- Job: a strip bonded to the inside of a survey boat's thin ABS bottom. It spreads the load of a skeg's bolts and carries two equipment trays.
- Datum: x from the boat's centreline, y aft from the bow. This is the port strip; starboard is its mirror image.
- Skeg: six M5 bolts at x 166, y 940 to 1,490 in steps of 110. Each pulls 2.5 kN through a 20 × 30 mm pad (30 along y).
- Trays: M4 screws and studs from above at x 146, y 1,119, 1,291, 1,410 and 1,570. No nut can be reached.
- Four cross floors, 4 mm thick, stand over it at y 1,093, 1,330, 1,445 and 1,595.
- Keep clear of a ring of 135 mm radius around x 0, y 950, and a disc of 40 mm radius around x 185, y 1,660.
- Bilge water is possible.
- 120 a year, both sides together.

ABS plate bonds to the ABS bottom with the same adhesive as the rest of the framing. A flat outline needs only the router, and the strip turned over serves the other side.

The thickness is 8 mm: the tray screws and studs go into M4 inserts 6 mm long, melted into 5 mm holes, with 2 mm to spare below. The skeg bolts pass through 5.5 mm holes. Under a pad, 2,500 N on about 560 mm² is 4.5 MPa, which ABS can hold for long periods.

Width is 40 mm, from x 138 to 178. The inner edge clears the 135 mm ring by 3 mm, and the outer edge still supports the whole pad, which ends at x 176. The strip runs from y 920 to 1,602, so it reaches 20 mm ahead of the first bolt and passes under the last cross floor. The corners have a 6 mm radius.

CAD program (FreeCAD, mm):

```python
"""Bearer."""

import FreeCAD as App
import Part
from FreeCAD import Vector

SIDES = (1, -1)
CLEAR = {3: 3.4, 4: 4.5, 5: 5.5, 6: 6.6}  # ISO 273 clearance holes
INSERT_HOLE = 5
PLATE_T = 8
BEARER_X, BEARER_W, BEARER_ENDS = 158, 40, (920, 1602)
SKEG_BOLT_X = 166
SKEG_BOLT_YS = range(940, 1500, 110)
TRAY_BEND = 2
TRAY_SCREW_X = 146
PACK = (232, 66, 100)
PACK_Y = 1205
PACK_PLAY = 0.5
PAN = (PACK[0] + 2 * (PACK_PLAY - TRAY_BEND), 3 * PACK[1])
PAN_EAR = 26
PAN_SCREW_YS = [PACK_Y + way * (PAN[1] - PAN_EAR) / 2 for way in SIDES]
SHELF_SCREW_YS = (1410, 1570)
PAN_BOLTS, SHELF_BOLTS = [[(side * TRAY_SCREW_X, y) for y in ys for side in SIDES] for ys in (PAN_SCREW_YS, SHELF_SCREW_YS)]
TRAY_BOLTS = PAN_BOLTS + SHELF_BOLTS


def bearer(thickness):
    """Port bearer; turned over it is the starboard one. Here x = 0 is the strip's own middle, 158 to port of the boat's centreline; y is from the bow."""
    strip = Part.makeBox(BEARER_W, BEARER_ENDS[1] - BEARER_ENDS[0], thickness, Vector(-BEARER_W / 2, BEARER_ENDS[0], 0))
    corners = [e for e in strip.Edges if e.BoundBox.ZLength > thickness / 2]
    strip = strip.makeFillet(6, corners)
    holes = [Part.makeCylinder(CLEAR[5] / 2, thickness + 2, Vector(SKEG_BOLT_X - BEARER_X, y, -1)) for y in SKEG_BOLT_YS]
    holes += [Part.makeCylinder(INSERT_HOLE / 2, thickness + 2, Vector(x - BEARER_X, y, -1)) for x, y in TRAY_BOLTS if x > 0]
    return strip.cut(holes)


thickness = PLATE_T

result = bearer(thickness)
Part.show(result)
```
